- Job: stop a quadcopter's battery from sliding on its bed, and keep screw heads off it.
- Battery: 1.1 kg, flat underside of 66 x 168 mm, soft pouch cells in a thin wrap. Two straps hold it down; it slides in and out lengthwise.
- Bed: a foam pad, 60 x 140 mm with 8 mm corners, 2 mm thick. Nothing may overhang it.
- Datum: the pad's centre. Screw heads, 5.7 mm across and 1.65 mm high, lie in holes in the pad at (±13, ±13), (±21, -23) and (±21, -61) mm.
- A 2 mm hex key must reach these screws with the bed in place.
- Load: the aircraft carried at a 30° slope with the straps slack, so 5.4 N along the bed.
- At most 2 mm more height. Sand, heat. 10 a year.

Foam alone is slippery under a shrink-wrapped pack and leaves the screw heads open to the cells. A thin rubber skin on the foam settles both.

With a friction of about 0.8, the pack's weight gives 0.8 x 9.3 = 7.5 N of hold on a 30° slope, against the 5.4 N that pull it down, even with the straps slack. That is for clean rubber. The slope needs 5.4 / 9.3 = 0.58, and loose sand between mat and pack can take the friction below that, so both are wiped before the pack slides in.

I cut it by laser from 1 mm self-adhesive rubber sheet, to the pad's own outline, so no edge lifts when the pack slides in. The eight holes are 3 mm. A 2 mm hex key, 2.3 mm over its corners, passes through them, while the 5.7 mm heads stay covered. Sheet and laser need no tool, and a worn mat is peeled off and replaced.

CAD program (FreeCAD, mm):

```python
"""Grip mat."""

import FreeCAD as App
import Part
from FreeCAD import Vector

PAD = (60, 140, 2)
PAD_CORNER = 8
MAT_T = 1
MAT_HOLE_D = 3
GUIDE_SCREWS = 26
GRIP_BOARD_Y = -42
GRIP_BOARD_HOLES = (42, 38)


def grid(across, along, y=0):
    return [(i * across / 2, y + j * along / 2) for i in (-1, 1) for j in (-1, 1)]


PAD_HOLES = grid(GUIDE_SCREWS, GUIDE_SCREWS) + grid(*GRIP_BOARD_HOLES, GRIP_BOARD_Y)  # screw heads lie within the pad


def slab(width, length, thickness, corner=2):
    pad = Part.makeBox(width, length, thickness, Vector(-width / 2, -length / 2, 0))
    upright = [e for e in pad.Edges if e.BoundBox.ZLength > thickness / 2]
    return pad.makeFillet(corner, upright)


mat = slab(*PAD[:2], MAT_T, PAD_CORNER)
# a key reaches the screws underneath
holes = [Part.makeCylinder(MAT_HOLE_D / 2, MAT_T + 2, Vector(x, y, -1)) for x, y in PAD_HOLES]
mat = mat.cut(holes)

result = mat
Part.show(result)
```
